- Closes a bar cabinet and carries its glass work surface.
- Datum: middle of the lower rear edge; x sideways, y forward.
- Finished outline 910 × 470 mm, including 2 mm oak on each end and a 25 mm deep oak lipping in front.
- Below: sides centred at x = ±442.5 and a divider at 0, each with 8 mm dowels at y = 64, 192 and 320, in holes 12 mm deep. The back's cam bolts (5 mm pilots, 12 mm deep) are at x = −385, 64 and 385, y = 9.
- Four rails for stemmed glasses, 22 mm thick, hang on 4 × 40 screws at x = 30.7, 159.5, 279.5 and 408.4, y = 70 and 290.
- A wall strap is held by a 5 × 40 screw in the rear edge at x = 0, and pulls 215 N.
- The glass weighs 84 N and carries up to 345 N, all through eight pads.
- Humidity 30 to 65%.
- 600 a year.

Solid oak this deep would move several millimetres with the seasons, so I use oak-veneered plywood. The panel is 906 × 445 mm; edging and lipping make up the rest.

Its 25 mm thickness comes from the screws. The rail screws enter 18 mm and need pilot holes 18.5 mm deep, which would break through an 18 mm board. Here 6.5 mm remains. The strap screw also gets 10 mm of wood above and below it in the edge. Bending is no concern: the glass and its load, spread over one 421 mm bay, give about 0.1 mm.

A CNC router bores the underside and cuts the outline in one setting, so holes and edges agree. The strap's pilot is then bored in the rear edge. The bolt at x = 64 stays clear of it. Lacquer follows once the oak is glued on.

The part in CadQuery (millimetres):

```python
"""Top. The origin is the brief's datum, but y runs backward here: the front is at -y.
Seen from the front, +x is to the right."""

import math
import cadquery as cq

WIDTH = 910
DEPTH = 470
HANDS = -1, 1
EASE = 0.8
T, THICK = 18, 25
BAND, LIPPING_D = 2, 25  # edging, and the lipping along the top's front
IN_X = WIDTH / 2 - THICK
BAY_W = IN_X - T / 2
BAY_X = (IN_X + T / 2) / 2
DOWEL_D = 8
FACE_HOLE = 12
MAIN_Y = (-320, -192, -64)
BOLT_PILOT = 5
BACK_CAM_X = (-385, 64, 385)
STRAP_T = 1.5
STRAP_WASHER_T = 1
STEM_PITCH = 120
STEM_SLOT = 24
STEM_H = 22
STEM_SLOPE_W = 36
STEM_Y = -180
STEM_SCREW_Y = (-110, 110)
STEM_END_W = BAY_W / 2 - EASE - STEM_PITCH - STEM_SLOT / 2
STEM_X = [BAY_X + s * STEM_PITCH / 2 for s in HANDS]
STEM_END_NECK = STEM_END_W - STEM_SLOPE_W
STEM_END_X = [BAY_X + s * ((BAY_W - STEM_END_NECK) / 2 - EASE) for s in HANDS]
RAIL_SCREW = (4, 40)
STRAP_SCREW = (5, 40)


def spots(xs, ys):
    """A point at every combination of the coordinates."""
    return [(x, y) for x in xs for y in ys]


def bore(d, depth, plane, points):
    return cq.Workplane(plane).pushPoints(points).circle(d / 2).extrude(depth)


def pilot(screw, grip, plane, points):
    """Pilot holes for a screw that first passes through a piece of thickness grip."""
    return bore(0.7 * screw[0], math.ceil(screw[1] - grip) + 0.5, plane, points)


top = (
    cq.Workplane("XY")
    .box(WIDTH - 2 * BAND, DEPTH - LIPPING_D, THICK, centered=(True, False, False))
    .translate((0, LIPPING_D - DEPTH, 0))
    .cut(bore(DOWEL_D, FACE_HOLE, "XY", spots((-IN_X - THICK / 2, 0, IN_X + THICK / 2), MAIN_Y)))
    .cut(bore(BOLT_PILOT, FACE_HOLE, "XY", spots(BACK_CAM_X, [-T / 2])))
    .cut(pilot(RAIL_SCREW, STEM_H, "XY", spots(STEM_X + STEM_END_X, [STEM_Y + y for y in STEM_SCREW_Y])))
    .cut(pilot(STRAP_SCREW, STRAP_T + STRAP_WASHER_T, "XZ", [(0, THICK / 2)]))
)

result = top
```
